- Top cover at the front edge of an open laser cutter, over which sheets are slid onto the table.
- Datum: x from the machine's middle, y back from its front face, z from the floor. Visible surface at z = 850.
- Below: a dark cover sheet with its top at 848, reaching back to y = 205. About 100 mm of it should stay visible in front as a band. Under that lies a steel tube, y = 130 to 210.
- Above: five ball supports at y = 170, x = 0, ±340 and ±680. Each has two M5 screws, 28 either side of its middle, which go down into the tube; the welded frame may be a millimetre out.
- Load: 2 kN on any ball.
- Sides: corner covers begin at x = ±901. Rear: the slat frame begins at y = 345.
- 200 a year; scratches and sparks are normal.

The balls' load goes straight down through the sheets into the tube, so this cover only has to be clamped there and stay flat. Steel DC01 of 2 mm is enough, laser-cut, folded once and powder-coated.

It starts at y = 108, which leaves the dark band showing, and ends at 340, clear of the slat frame by 5. Behind the tube it overhangs by 130 mm. A 40 mm lip folded down along the rear edge stiffens that part over the full 1800 width, and gives a smooth edge instead of a raw one where sheets pass.

There are no fixings of its own. The ten ball screws hold the supports, this deck and the sheet below together, which saves screw heads in the sheets' way. Their holes are 6.6 for M5, so the deck can be shifted by 0.8 either way to line it up with its neighbours. If the welded tube is out by the full millimetre, 0.2 remains, which the gap of 1 at each side takes up.

The model, in CadQuery:

```python
"""Front deck."""

import cadquery as cq

T = 2
LOOSE = {5: 6.6, 6: 8, 8: 11, 10: 13}  # holes for screws into the weldment, which take up its scatter
DECK = 850
INNER = 900  # half the deck's width
BAND_Y = 108
DECK_Y = 340
BALL_Y, BALL_X, BALL_HOLES = 170, [340 * k for k in range(-2, 3)], (-28, 28)

part = (
    cq.Workplane("YZ")
    .moveTo(BAND_Y, DECK)
    .lineTo(DECK_Y - 2 * T, DECK)
    .tangentArcPoint((DECK_Y, DECK - 2 * T), relative=False)
    .lineTo(DECK_Y, DECK - 40)
    .lineTo(DECK_Y - T, DECK - 40)
    .lineTo(DECK_Y - T, DECK - 2 * T)
    .tangentArcPoint((DECK_Y - 2 * T, DECK - T), relative=False)
    .lineTo(BAND_Y, DECK - T)
    .close()
    .extrude(INNER, both=True)
)

result = (
    part.copyWorkplane(cq.Workplane("XY", origin=(0, BALL_Y, DECK)))
    .pushPoints([(x + dx, 0) for x in BALL_X for dx in BALL_HOLES])
    .hole(LOOSE[5], T)
)
```
